One pin a robot, 100 a year, joins a balancer's rod to two ears on the robot's lower arm. It must come out again for service.

- Datum: the outer ear's outer face, z = 0 inward.
- Ears at z = 0 to 26 and z = 78 to 103, both bored 35 mm in line.
- Between them sits a spherical roller bearing, 35 mm bore and 23 mm wide, centred at z = 52, with loose spacers on each side. Its inner ring must not creep.
- The outer face is a machined pad 74 mm across, with three M6 threads on a 52 mm circle, 13 mm deep.
- The pin goes in from outside. Nothing may stand out past z = 103, where the frame is close.
- Load: up to 43 kN across the pin at the bearing, repeated with every move. The balancer's springs keep at least 20 kN on it, even with the arm upright, until a press holds them.
- Dust and washing water reach it.

Only one side can be reached, so the pin carries its own head and needs nothing at the far end. The head is a flange 68 mm across and 6 mm thick, inside the 74 mm pad, with three 6.6 mm holes for M6 screws. They hold the pin endwise and stop it turning.

The shank is 35.01 mm, a light press in the bearing's inner ring, so the ring does not creep. It runs 102 mm from the flange and ends 1 mm inside the inner ear.

With a plain flange the pin couldn't be taken out again: it is tight in the ring and in both 35 mm ears, its far end is out of reach, and the flange lies flat on the pad with nothing to pull on. So the flange has three M8 threads right through, on the 52 mm circle midway between the screw holes. Once the M6 screws are out, three M8 × 110 screws, threaded to the head, push against the pad. They reach 110 − 6 = 104 mm beyond the flange, and 102 mm free the pin from the ring and both ears. Until then, grease fills the threads and keeps dust and water out. Before the pin is moved, a press must hold the balancer's springs, and the arm must be propped, as the balancer no longer helps to carry it.

Taking the supports at the middle of each ear, 77.5 mm apart, bending is 43,000 × (77.5 / 4 − 23 / 8) = 709,500 N mm. On a 35 mm round that is 169 MPa. Shear is 21,500 / 962 = 22 MPa. The bending repeats, so I choose 42CrMo4 over plain steel. It is turned in one piece, drilled, tapped and zinc-plated against the wet, all but the shank. There a coat of 0.008 mm would add 0.016 mm, more than the press itself, and the soft zinc would scrape off in the bores. So the shank is masked, its bare steel is ground to 35.01 mm, and grease keeps the wet off it.

CAD program (build123d, mm):

```python
"""Eye pin. z = 0 is the outer ear's outer face, but z points outward here: the flange is at z = 0 to 6, and the shank runs inward to z = -102."""

import math
from collections import namedtuple
from build123d import *

X, Y, Z = Vector(1, 0, 0), Vector(0, 1, 0), Vector(0, 0, 1)
PITCH = {3: 0.5, 4: 0.7, 5: 0.8, 6: 1, 8: 1.25, 10: 1.5, 12: 1.75, 16: 2, 20: 2.5, 24: 3}
CLEAR = {3: 3.4, 4: 4.5, 5: 5.5, 6: 6.6, 8: 9, 10: 11, 12: 13.5, 16: 17.5, 20: 22, 24: 28}
EDGE_BREAK = 0.5
DRILL_POINT = 140
JOURNAL_PRESS = 0.01


def polar(r, angle, about=(0, 0)):
    return about[0] + r * math.cos(math.radians(angle)), about[1] + r * math.sin(math.radians(angle))


def circle(pcd, count, start=0, about=(0, 0)):
    return [polar(pcd / 2, start + 360 * k / count, about) for k in range(count)]


def spot(axis, level, p=(0, 0)):
    """The point at a level along an axis; across x it is given as (y, z), across y as (x, z), across z as (x, y)."""
    return Vector(*{"x": (level, p[0], p[1]), "y": (p[0], level, p[1]), "z": (p[0], p[1], level)}[axis])


def spots(axis, level, points=((0, 0),)):
    return [spot(axis, level, p) for p in points]


def facing(at, out, toward=None):
    """A place whose z points out."""
    out = Vector(out)
    toward = Vector(toward) if toward is not None else Y if abs(out.X) > 0.9 else X
    return Plane(Vector(at), x_dir=toward - out * toward.dot(out), z_dir=out).location


def corners(points, closed=True):
    """Each corner (a, b, radius) of an outline as one point, or as the start, middle and end of its arc."""
    out = []
    for k, p in enumerate(points):
        c = Vector(*p[:2])
        if len(p) < 3 or not p[2] or not closed and k in (0, len(points) - 1):
            out.append((c,))
            continue
        u, v = ((Vector(*points[i % len(points)][:2]) - c).normalized() for i in (k - 1, k + 1))
        half = math.radians(u.get_angle(v)) / 2
        out.append((c + u * (p[2] / math.tan(half)), c + (u + v).normalized() * (p[2] / math.sin(half) - p[2]), c + v * (p[2] / math.tan(half))))
    return out


def outline(axis, level, points):
    """A face across an axis, from corners with their radii."""
    arcs, edges = [[spot(axis, level, (q.X, q.Y)) for q in c] for c in corners(points)], []
    for arc, following in zip(arcs, arcs[1:] + arcs[:1]):
        if len(arc) == 3:
            edges.append(Edge.make_three_point_arc(*arc))
        if (arc[-1] - following[0]).length > 1e-5:
            edges.append(Edge.make_line(arc[-1], following[0]))
    return Face(Wire(edges))


def spun(axis, profile, about=(0, 0)):
    """A profile of (radius, level, corner radius) revolved about an axis."""
    with BuildPart() as part:
        revolve(facing(spot(axis, 0, about), spot(axis, 1)) * outline("y", 0, profile), Axis(spot(axis, 0, about), spot(axis, 1)))
    return part.part


def bar(axis, d, low, high, about=(0, 0)):
    return Solid.make_cylinder(d / 2, high - low, Plane(facing(spot(axis, low, about), spot(axis, 1))))


def stepped(outside, inside=()):
    """A turned profile from lengths (diameter, from, to), outside and inside; the square outer corners are broken."""
    outer = [p for d, a, b in outside for p in ((d / 2, a), (d / 2, b))]
    inner = [p for d, a, b in inside for p in ((d / 2, a), (d / 2, b))] or [(0, outer[0][1]), (0, outer[-1][1])]
    points = [Vector(*p) for p in dict.fromkeys(outer + inner[::-1])]
    profile = []
    for a, b, c in zip(points[-1:] + points, points, points[1:] + points[:1]):
        u, v = b - a, c - b
        if b.X and u.cross(v).Z > 0 and abs(u.dot(v)) < 1e-9 and min(u.length, v.length) > 2 * EDGE_BREAK:
            profile += [b - u.normalized() * EDGE_BREAK, b + v.normalized() * EDGE_BREAK]
        else:
            profile.append(b)
    return [(p.X, p.Y) for p in profile]


BACKLASH, SWELLING = 0.03, 0.001


def tip_diameter(gear):
    return gear.module * (gear.teeth + 2)


def thinning(gear):
    """What comes off each tooth: its half of the backlash, and what the quench will add."""
    return round(gear.module * (BACKLASH + SWELLING * gear.teeth * math.tan(math.radians(20))), 2)


def toothed(gear, backlash, grow=0):
    """An involute spur gear's outline, 20 degrees, extruded over its width; one tooth points along x."""
    pitch = gear.module * gear.teeth / 2
    base, root, tip = pitch * math.cos(math.radians(20)), pitch - 1.25 * gear.module + grow, pitch + gear.module + grow
    involute = lambda r: math.tan(a := math.acos(min(base / r, 1))) - a
    half = lambda r: math.degrees((math.pi * gear.module / 2 - backlash) / (2 * pitch) + involute(pitch) - involute(r))
    start = max(base, root)
    knots, edges = (start, pitch, tip) if base > root else (start, tip), []
    for k in range(gear.teeth):
        point = lambda r, side, n=0: Vector(*polar(r, 360 * (k + n) / gear.teeth + side * half(r)), gear.low)
        for side in (-1, 1):
            edges += [Edge.make_three_point_arc(*(point(r, side) for r in (a, (a + b) / 2, b))) for a, b in zip(knots, knots[1:])]
            if start > root:
                edges.append(Edge.make_line(point(root, side), point(start, side)))
        edges += [Edge.make_line(point(tip, -1), point(tip, 1)), Edge.make_line(point(root, 1), point(root, -1, 1))]
    return Solid.extrude(Face(Wire.combine(edges)[0]), Z * (gear.high - gear.low))


def tooth_gaps(gear):
    return bar("z", tip_diameter(gear) + 2, gear.low, gear.high).cut(toothed(gear, thinning(gear)))


Cut = namedtuple("Cut", "kind at out d depth note pitch through lead shape jig", defaults=(0, False, 0, None, False))


def drilled(at, out, d, depth, note, through=True):
    return Cut("drill", at, out, d, depth, note, through=through)


def tapped(at, out, size, depth, note, through=False):
    d, pitch = size if isinstance(size, tuple) else (size, PITCH[size])
    return Cut("tap", at, out, d, depth, note, pitch, through)


def tap_drill(cut):
    """Diameter and full depth of the hole under a thread."""
    return round((cut.d - cut.pitch) * 20 + 0.01) / 20, cut.depth + (0 if cut.through else 3 * cut.pitch)


def cutters(cuts):
    """The room that each machined feature takes."""
    rooms = []
    for cut in cuts:
        r, deep, point = cut.d / 2, -cut.depth, 1 / math.tan(math.radians(DRILL_POINT / 2))
        if cut.kind == "face":
            continue
        if cut.kind == "pocket":
            rooms.append(Solid.extrude(outline(*cut.shape), cut.out * deep))
            continue
        if cut.kind == "spigot":
            profile = [(r - cut.lead, 0), (cut.shape / 2, 0), (cut.shape / 2, deep), (r, deep), (r, -cut.lead)]
        elif cut.kind == "tap" and not cut.through:
            core, full = tap_drill(cut)
            profile = [(0, 0), (r, 0), (r, deep), (core / 2, deep), (core / 2, -full), (0, -full - core / 2 * point)]
        else:
            mouth = [(r + cut.lead, 0), (r, -cut.lead)] if cut.lead else [(r, 0)]
            profile = [(0, 0), *mouth, (r, deep), (0, deep - r * point * (cut.kind in ("drill", "ream") and not cut.through))]
        room = spun("z", profile).solid()
        rooms += [room.moved(facing(at, cut.out)) for at in cut.at]
    return rooms


EYE_PIN = 35
EARS = ((-212, -188), (-132, -109))
EYE_SCREWS = circle(52, 3, 60)
EYE_JACKS = circle(52, 3)  # midway between the flange screws, so that the jacking screws push on the solid pad
EYE_PIN_PROFILE = stepped([(EYE_PIN + JOURNAL_PRESS, EARS[0][0] - EARS[1][1] + 1, 0), (68, 0, 6)])
EYE_PIN_CUTS = [drilled(spots("z", 6, EYE_SCREWS), Z, CLEAR[6], 6, "flange screws"),
                tapped(spots("z", 6, EYE_JACKS), Z, 8, 6, "jacking threads", through=True)]
raw = spun("z", EYE_PIN_PROFILE)
cuts = EYE_PIN_CUTS
gear = None

with BuildPart() as part:
    add(raw)
    if gear:
        add(tooth_gaps(gear), mode=Mode.SUBTRACT)
    if cuts:
        add(cutters(cuts), mode=Mode.SUBTRACT)

result = part.part
```
